Please design the upper of two rails that guide a recliner actuator's carriage and keep it from turning. Datum: the lead screw's axis, y up, x sideways. The carriage wraps both rails with a passage 40.5 mm square, corners R3. Inside, its 20.8 mm nut tube runs on the axis, held by 3 mm webs at y = 0, for which the rails stay 6 mm apart. The rail is 374 mm long between a retainer and an end cap. Each of these is fixed to it by two 3.5 × 16 mm thread-forming screws at x ±15.2, y 15.2. Within the last 28 mm a housing wedges it at 45° on its top corners and lower lips. The carriage's torque is 4.1 N m at most; if it runs into the cap, the two screws there share 1,400 N. Dry, dusty rooms. Yearly need: 100,000.

A constant section, 374 mm long, with screws in both ends points to an extrusion: 6063-T6, sawn to length and clear anodised for the sliding carriage.

The rail is a channel 40 mm wide, from y 3 to y 20, which leaves the 6 mm gap and 0.25 mm of play a side in the carriage. Walls are 1.8 mm. The torque is only a couple of about 120 N across the 34 mm between the rounded corners. The lower edges turn in to lips 3 mm deep, which give the housing's wedge something to bear on.

The screw ports are part of the section: 2.7 mm bores in which the screws form their own thread. Each port has a 1.4 mm slit toward the middle, so the profile encloses no hollow and a plain solid die will do.

Three grooves run along the top, over a band thickened to keep 1.8 mm beneath them, and one groove 0.7 mm deep runs along each side, where 1.1 mm of wall is left.

CAD program (FreeCAD, mm):

```python
"""Upper rail."""

import math
import FreeCAD as App
import Part
from FreeCAD import Vector

TRACK, TRACK_R, GAP, RAIL_WALL, RAIL_FROM, RAIL_TO = 40, 3, 6, 1.8, -346, 28
RAIL_LENGTH = RAIL_TO - RAIL_FROM
GROOVE_PITCH, GROOVE, GROOVE_DEPTH, SIDE_GROOVE_Z, SIDE_GROOVE, LIP, LIP_R = 5.5, 2.4, 1.2, 7, (0.7, 1.4), 3, 0.4
PORT_AT, PORT_D, PORT_WALL, PORT_MOUTH = 15.2, 2.7, 1.6, 1.4


def box_between(x0, x1, y0, y1):
    """A rectangle by its sides, as long as the rail."""
    return Part.makeBox(x1 - x0, y1 - y0, RAIL_LENGTH, Vector(x0, y0, 0))


def long_edges(shape):
    """The straight edges along the whole rail."""
    return [e for e in shape.Edges if abs(e.BoundBox.ZLength - RAIL_LENGTH) < 0.01]


def port_block(side):
    """The wall around a screw port, filling the corner of the rail."""
    port, edge = side * PORT_AT, PORT_AT - PORT_D / 2 - PORT_WALL
    reach = (PORT_D / 2 + PORT_WALL) / math.sqrt(2)
    outline = Part.makePolygon([
        Vector(port, edge, 0),
        Vector(side * inner, edge, 0),
        Vector(side * inner, inner, 0),
        Vector(side * edge, inner, 0),
        Vector(side * edge, PORT_AT, 0),
    ])
    arc = Part.Arc(
        Vector(side * edge, PORT_AT, 0),
        Vector(side * (PORT_AT - reach), PORT_AT - reach, 0),
        Vector(port, edge, 0),
    ).toShape()
    return Part.Face(Part.Wire(outline.Edges + [arc])).extrude(Vector(0, 0, RAIL_LENGTH))


def port_hole(side):
    """The bore of a screw port with its mouth."""
    bore = Part.makeCylinder(PORT_D / 2, RAIL_LENGTH)
    mouth = box_between(0, PORT_D + PORT_WALL, -PORT_MOUTH / 2, PORT_MOUTH / 2)
    hole = bore.fuse(mouth).removeSplitter()
    hole.rotate(Vector(0, 0, 0), Vector(0, 0, 1), 270 - side * 45)
    hole.translate(Vector(side * PORT_AT, PORT_AT, 0))
    return hole


half, inner = TRACK / 2, TRACK / 2 - RAIL_WALL

rail = box_between(-half, half, GAP / 2, half)
rail = rail.makeFillet(TRACK_R, [e for e in long_edges(rail) if e.CenterOfMass.y > half - 0.1])
rail = rail.cut(box_between(-inner, inner, GAP / 2 + RAIL_WALL, inner))
rail = rail.cut(box_between(LIP - half, half - LIP, 0, half / 2))

band = GROOVE_PITCH + GROOVE / 2 + RAIL_WALL
rail = rail.fuse([
    box_between(-band, band, inner - GROOVE_DEPTH, inner),
    port_block(-1),
    port_block(1),
]).removeSplitter()

grooves = [
    box_between(k * GROOVE_PITCH - GROOVE / 2, k * GROOVE_PITCH + GROOVE / 2, half - GROOVE_DEPTH, half + GROOVE_DEPTH)
    for k in (-1, 0, 1)
]
side_grooves = [
    box_between(x - SIDE_GROOVE[0], x + SIDE_GROOVE[0], SIDE_GROOVE_Z - SIDE_GROOVE[1] / 2, SIDE_GROOVE_Z + SIDE_GROOVE[1] / 2)
    for x in (-half, half)
]
for tool in grooves + side_grooves + [port_hole(-1), port_hole(1)]:
    rail = rail.cut(tool)
rail = rail.removeSplitter()

corners = [e for e in long_edges(rail) if e.CenterOfMass.y < GAP / 2 + RAIL_WALL + 0.1]
rail = rail.makeFillet(LIP_R, corners)

result = rail
Part.show(result)
```
